A 3 kg engine and generator unit stands behind a drone's frame on four rubber mounts, two on each of a pair of brackets, 300 brackets a year. Each is clamped between two plates 46 mm apart: measured aft from the rotors' centre, M4 screws come down at 85 and 108 mm and up at 85, 108 and 157 mm, the upper plate ends at 118 mm and the lower one at 166 mm. The mounts, 15 mm in diameter and 15 mm high, stand at 140 and 240 mm with their feet 18 mm above the lower plate, each held by an M4 x 25 screw from below; the lower plate has a 12 mm hole that lets the front screw's head through to the bracket. A 3 g landing gives about 22 N per mount, on top of engine vibration.

The rear mount hangs 74 mm beyond the lower plate, so this is a beam on edge. I profile it from 8 mm plate in 6061 and drill and tap its edges in a jig. Eight millimetres leaves 2 mm of metal each side of an M4 thread.

The front is a full 46 mm high block from 78 to 116 mm, screwed to both plates, so the frame's whole depth resists the tail's bending. Behind it the profile drops to an 18 mm high arm that ends at 250 mm. The mount holes are plain, 4.5 mm, and a 25 mm screw leaves 7 mm for the mount's thread.

A 28 x 20 mm window and a 68 x 10 mm slot take out weight. Beside the slot two 4 mm strips remain: 22 N gives about 5 MPa from the arm's bending and 18 MPa from the strips' own, low enough for a vibrating load.

The model, in build123d:

```python
"""Engine bracket."""

from build123d import *

CLEAR = {2.5: 2.9, 3: 3.4, 4: 4.5, 5: 5.5, 6: 6.6}  # clearance holes
BLIND = {3: 8, 4: 7.5}  # depth of blind threads
FRAME_H = 46
CORNER_R = 5.5
BRACKET_T = 8
BRACKET_Y = (78, 116, 128, 250)
BRACKET_ARM_H = 18
BRACKET_SCREW_YS, BRACKET_TAIL_SCREW_Y, MOUNT_YS = (85, 108), 157, (140, 240)
FLIP = Rot(180, 0, 0)


def bracket_profile():
    """Seen from the side: y, and z above the lower plate."""
    front, shoulder, knee, tail = BRACKET_Y
    with BuildSketch(mode=Mode.PRIVATE) as sketch:
        Polygon((front, 0), (tail, 0), (tail, BRACKET_ARM_H), (knee, BRACKET_ARM_H), (shoulder, FRAME_H), (front, FRAME_H), align=None)
        fillet(sketch.vertices().filter_by_position(Axis.X, knee - 1, knee + 1), CORNER_R)
        with Locations(((front + shoulder) / 2, FRAME_H / 2)):
            RectangleRounded(28, 20, CORNER_R, mode=Mode.SUBTRACT)
        with Locations(((BRACKET_TAIL_SCREW_Y + MOUNT_YS[1]) / 2, BRACKET_ARM_H / 2)):
            SlotOverall(68, 10, mode=Mode.SUBTRACT)
    return sketch.sketch


with BuildPart() as bracket:
    extrude(Plane.YZ * bracket_profile(), BRACKET_T / 2, both=True)
    with Locations(*[(0, y, FRAME_H) for y in BRACKET_SCREW_YS], *[Pos(0, y) * FLIP for y in (*BRACKET_SCREW_YS, BRACKET_TAIL_SCREW_Y)]):
        Hole(2, BLIND[4])
    with Locations(*[(0, y) for y in MOUNT_YS]):
        Hole(CLEAR[4] / 2)

result = bracket.part
```
